- The foot of a bracket that carries a contactor's magnet and its spring lever. Heights count from the pan it stands on, depths rearward from the lever's front face, widths from the centre line.
- Pan: four M8 threads, at ±29 and at depths 21 and 44. Before tightening, the magnet must be able to shift 1 mm any way and settle on its armature.
- Two upright cheeks, 6.35 thick, join it with their inner faces at ±45. They start 5 above the pan.
- A terminal plate 51 high stands against its front, on M4 screws at ±36 and 7.5 up. It must miss the lever, which begins 45 up.
- The magnet hangs over it from 59 up.
- Springs push the bracket forward with up to 2 × 740 N, 170 above the pan.
- Indoor air, 40 °C; 400 a year.

The springs try to tip the bracket forward: 1,480 N × 0.17 m = 252 N·m. Tipping about the front edge, with the front bolts sharing, the two rear bolts hold with about 2.2 kN each.

The sole is a laser-cut S355 plate, 90 × 57.5 and 12.7 thick. The bolts stand 16 inside the cheeks, which leaves 7 beside an 18 mm washer for weld and spanner. Over that 16 mm the plate bends with 36 N·m. Its rear half, 28.7 wide less half of the middle hole, sees about 85 MPa. The thickness also gives the terminal plate's M4 threads solid metal in the front edge.

The bolt holes are 10 for M8, which allows the 1 mm shift. They and the threads are made after the cheeks are welded on, so that the heat can't move them. Zinc plating comes last.

The front edge stands 1.5 ahead of the lever, and so the terminal plate clears it. There is a 26 mm hole in the middle.

CAD program (CadQuery, mm):

```python
"""Bracket sole. ."""

import cadquery as cq

THREAD_PITCH = {3: 0.5, 4: 0.7, 5: 0.8, 6: 1, 8: 1.25, 10: 1.5, 12: 1.75}
TAP_DRILL = {3: 2.5, 4: 3.3, 5: 4.2, 6: 5, 8: 6.8, 10: 8.5, 12: 10.2}
CHEEK_X = 45
SOLE_Y, SOLE_T, SOLE_HOLE, SOLE_BOLT_X, SOLE_BOLT_Y = (-1.5, 56), 12.7, 10, 29, (21, 44)  # the holes let the magnet settle on its armature
SOLE_WINDOW = 26
TERMINAL_PLATE_SCREW, TERMINAL_PLATE_THREAD_L = (36, 7.5), 9
SIDES = (-1, 1)
SOLE_BOLT_POINTS = [(s * SOLE_BOLT_X, y) for s in SIDES for y in SOLE_BOLT_Y]


def blind_thread(thread, length):
    """The room of a tapped hole along y: the tap drill goes two pitches deeper and ends in its point."""
    core, floor = TAP_DRILL[thread] / 2, length + 2 * THREAD_PITCH[thread]
    return (
        cq.Workplane("XY")
        .polyline([(0, 0), (thread / 2, 0), (thread / 2, length), (core, length), (core, floor), (0, floor + 0.6 * core)])
        .close()
        .revolve(360, (0, 0), (0, 1))
    )


sole = (
    cq.Workplane("XY")
    .moveTo(0, sum(SOLE_Y) / 2)
    .rect(2 * CHEEK_X, SOLE_Y[1] - SOLE_Y[0])
    .moveTo(0, sum(SOLE_Y) / 2)
    .circle(SOLE_WINDOW / 2)
    .pushPoints(SOLE_BOLT_POINTS)
    .circle(SOLE_HOLE / 2)
    .extrude(SOLE_T)
)
for s in SIDES:
    sole = sole.cut(
        blind_thread(4, TERMINAL_PLATE_THREAD_L).translate((s * TERMINAL_PLATE_SCREW[0], SOLE_Y[0], TERMINAL_PLATE_SCREW[1]))
    )

result = sole
```
